Both ends of a small van need a lower body panel that hides the frame and carries lamps and plate. Sizes: x out from the box's end face, y from the centre line, z from the ground.

- Side skirts end at x = 0. Their outside is at y = ±590 from z = 292 to 538, then steps in to ±573 by z = 566. Below z = 292 it leans in, to ±578 at the lower edge, z = 255. The panel continues these lines.
- The body above starts at z = 605. Its screw heads, 9 mm wide, stick down to z = 601.8 at x = 16, y = ±300.
- Steel brackets offer flat faces at x = 105: for lamps with a 100 mm thread and a 132 mm collar at (±440, 418), and for four M5 plate screws at y = ±150, z = 368 and 450.
- A parking sensor, 18 mm across, looks out at (0, 574) from x = 108.
- Air to and from the body above: eight 36 mm passages at x = 50, y = ±117, ±159, ±201, ±243.
- Loose cables, each up to 10 mm thick, rise together through a 25 mm way at x = 15, y = ±390; the panel must come off past them.
- Stones, salt, −10 to 40 °C. 600 a year.

The panel is nearly 1.2 m wide but only 106 mm deep. That suits vacuum forming: at 600 a year one simple form is far cheaper than an injection mould of this size. I use ABS, which is tough and forms easily. Forming stretches the sheet to about 1.6 times its area, which would leave only 1.9 mm of a 3 mm sheet. So the sheet starts at 5 mm, and is blown up evenly before the form rises into it, for a wall of about 3 mm. Black paint keeps off sunlight, which makes bare ABS brittle. Front and rear are the same piece.

Forming sets the shape. All walls lean 3° and outside edges are rounded by 6 mm or more. The face lies at x = 108, so its back rests on the brackets at 105. The lamps' collars and the plate screws clamp it there, without other fixings.

The holes for lamps and plate screws leave room for the cold. ABS shrinks about 0.078 mm per metre and degree more than steel, so from 20 down to −10 °C the panel draws in by 0.44 × 0.078 × 30 = 1.0 mm at each lamp, where 100.5 mm holes would leave only 0.25 mm. They are 104 mm, which leaves 2 mm; the collars still cover them. At the plate screws it draws in by 0.15 × 0.078 × 30 = 0.35 mm, and 5.5 mm holes would leave 0.25 mm too. Those are 7 mm, which leaves 1 mm; the plate covers them.

Above z = 538 the face steps back to x = 76, in line with the skirts. A boss brings a patch forward again to 108, so the sensor looks past the step.

The rest is trimmed and drilled afterwards: 104 mm lamp holes, 7 mm plate screw holes, air holes, and 12 mm clearance for the screw heads above. The cable holes open to the rear edge through a narrower mouth, so the bumper, once lowered 3 mm to clear the screw heads, slides off with the cables in place.

The part in build123d (millimetres):

```python
"""Bumper."""

import functools
import math
from build123d import *

BOX_Y = 580
SHELL_T = 3
SHELL_R = 3
FORM_PAST = 14
DRAFT = 3
CLEAT_SCREWS = (-300, 300)
CLEAT_X = 16
CHASSIS_WAYS = [(15, -390), (15, 390)]
WAY_D = 25
WAY_MOUTH = 16
SEAM = 2
SKIRT_TOP = 603
LEDGE_Z = (540, 566)
CREASE_Z = 292
SEAM_Z = 255
SKIRT_OUT = 10
SKIRT_BAND = -7
BUMPER_L, BUMPER_BAND, BUMPER_R = 108, 76, 80
LAMP_Y = 440
LAMP_Z = 418
LAMP_HOLE = 104  # for a 100 mm thread: in the cold, ABS draws in more than the steel brackets
AIR_X = 50
AIR_Y = 180
AIR_D = 36
AIR_PITCH = 42
PLATE_Z = 410
PLATE_SCREWS = [(y, z) for y in (-150, 150) for z in (-42, 40)]
PLATE_HOLE = 7  # for M5, with room for the cold too
SONAR_D = 18
SONAR_Z = 574
ADD, CUT, KEEP = Mode.ADD, Mode.SUBTRACT, Mode.INTERSECT


def sin(degrees):
    return math.sin(math.radians(degrees))


def tan(degrees):
    return math.tan(math.radians(degrees))


def joined(arcs):
    """The face inside a round of corners (one point) and arcs (three points), with straight lines between them."""
    edges = []
    for arc, after in zip(arcs, arcs[1:] + arcs[:1]):
        if len(arc) == 3:
            edges.append(Edge.make_three_point_arc(*arc))
        if (Vector(after[0]) - Vector(arc[-1])).length > 1e-6:
            edges.append(Edge.make_line(arc[-1], after[0]))
    face = Face(Wire(edges))
    return face if face.normal_at().Z > 0 else -face


def outline(*corners):
    """A face through corners (x, y); a third number is that corner's radius."""
    points, arcs = [Vector(c[0], c[1]) for c in corners], []
    for k, (corner, p) in enumerate(zip(corners, points)):
        if len(corner) < 3 or not corner[2]:
            arcs.append([p])
            continue
        a, b = (points[k - 1] - p).normalized(), (points[(k + 1) % len(points)] - p).normalized()
        half = a.get_angle(b) / 2
        reach = corner[2] / tan(half)
        arcs.append([p + a * reach, p + (a + b).normalized() * (corner[2] / sin(half) - corner[2]), p + b * reach])
    return joined(arcs)


def rect(w, h, r=0, x=0, y=0):
    return outline(*[(x + sx * w / 2, y + sy * h / 2, r) for sx, sy in ((-1, -1), (1, -1), (1, 1), (-1, 1))])


def disc(d, x=0, y=0):
    return Face(Wire.make_circle(d / 2, Plane((x, y, 0))))


def across(axis, at):
    """The sketch plane across an axis: (y, z) for x, (x, z) for y, (x, y) for z."""
    return {"x": Plane.YZ.offset(at), "y": Plane.XZ.offset(-at), "z": Plane.XY.offset(at)}[axis]


def slab(face, axis, a, b, mode=ADD):
    """Extrudes a sketch along an axis from a to b."""
    extrude(across(axis, a) * face, amount=b - a, dir={"x": (1, 0, 0), "y": (0, 1, 0), "z": (0, 0, 1)}[axis], mode=mode)


def rod(d, axis, a, b, *centres, mode=ADD):
    for centre in centres or [(0, 0)]:
        slab(disc(d, *centre), axis, a, b, mode)


def holes(d, axis, a, b, *centres):
    rod(d, axis, a, b, *centres, mode=CUT)


def tapered(faces, axis, mode=ADD):
    """Straight walls between sketches, given as (place along the axis, sketch)."""
    loft([across(axis, at) * face for at, face in faces], ruled=True, mode=mode)


def grown(core, skin):
    """A forming tool (skin 0) or the sheet on it: the core with every edge rounded."""
    return core.solid().offset_3d([], SHELL_R + skin, kind=Kind.ARC)


def hollowed(form, axis, a, b, wall=SHELL_T):
    """A formed shell, trimmed to what lies between a and b."""
    add(form(wall))
    slab(rect(5000, 5000), axis, a, b, KEEP)
    add(form(0), mode=CUT)


CORE = SHELL_T + SHELL_R
BEHIND = FORM_PAST + CORE + 4
AIR_ROW = [(0, AIR_PITCH * (k - 1.5)) for k in range(4)]
AIR_HOLES = [(AIR_X, s * AIR_Y + y) for s in (-1, 1) for _, y in AIR_ROW]


def bumper_plan(z, side, front):
    corners = [(-BEHIND, BOX_Y + side - CORE + BEHIND * tan(DRAFT)), (front - CORE, BOX_Y + side - CORE - (front - CORE) * tan(DRAFT), BUMPER_R - CORE + side - SKIRT_OUT)]
    return z, outline(*[(x, -y, *r) for x, y, *r in corners], *corners[::-1])


@functools.cache
def bumper_form(skin):
    low, top = SEAM_Z + CORE, SKIRT_TOP - CORE
    with BuildPart() as core:
        tapered([bumper_plan(SEAM_Z, SKIRT_OUT - 12, BUMPER_L - 22), bumper_plan(CREASE_Z, SKIRT_OUT, BUMPER_L), bumper_plan(LEDGE_Z[0] - 2, SKIRT_OUT, BUMPER_L),
                 bumper_plan(LEDGE_Z[1] - 2, SKIRT_BAND, BUMPER_BAND), bumper_plan(SKIRT_TOP, SKIRT_BAND, BUMPER_BAND)], "z")
        slab(outline((-50, low - 50 * tan(DRAFT)), (150, low + 150 * tan(DRAFT)), (150, top - 150 * tan(DRAFT)), (-50, top + 50 * tan(DRAFT))), "y", -700, 700, KEEP)
        tapered([(BUMPER_BAND - CORE - 5, rect(124, 80, 0, 0, SONAR_Z - 23)), (BUMPER_L - CORE, rect(104, 76, 0, 0, SONAR_Z - 23))], "x")  # sensor boss
    return grown(core.part, skin)


with BuildPart() as bumper:
    hollowed(bumper_form, "x", SEAM, 200)
    holes(LAMP_HOLE, "x", 90, 120, (-LAMP_Y, LAMP_Z), (LAMP_Y, LAMP_Z))
    holes(PLATE_HOLE, "x", 90, 120, *[(y, PLATE_Z + z) for y, z in PLATE_SCREWS])
    holes(SONAR_D, "x", 90, 120, (0, SONAR_Z))
    holes(WAY_D, "z", SKIRT_TOP - 8, SKIRT_TOP, *CHASSIS_WAYS)
    holes(WAY_MOUTH, "z", SKIRT_TOP - 8, SKIRT_TOP, *[(SEAM, y) for _, y in CHASSIS_WAYS])
    holes(12, "z", SKIRT_TOP - 8, SKIRT_TOP, *[(CLEAT_X, y) for y in CLEAT_SCREWS])  # room for the screw heads of the body above
    holes(AIR_D, "z", SKIRT_TOP - 10, SKIRT_TOP, *AIR_HOLES)

result = bumper.part
```
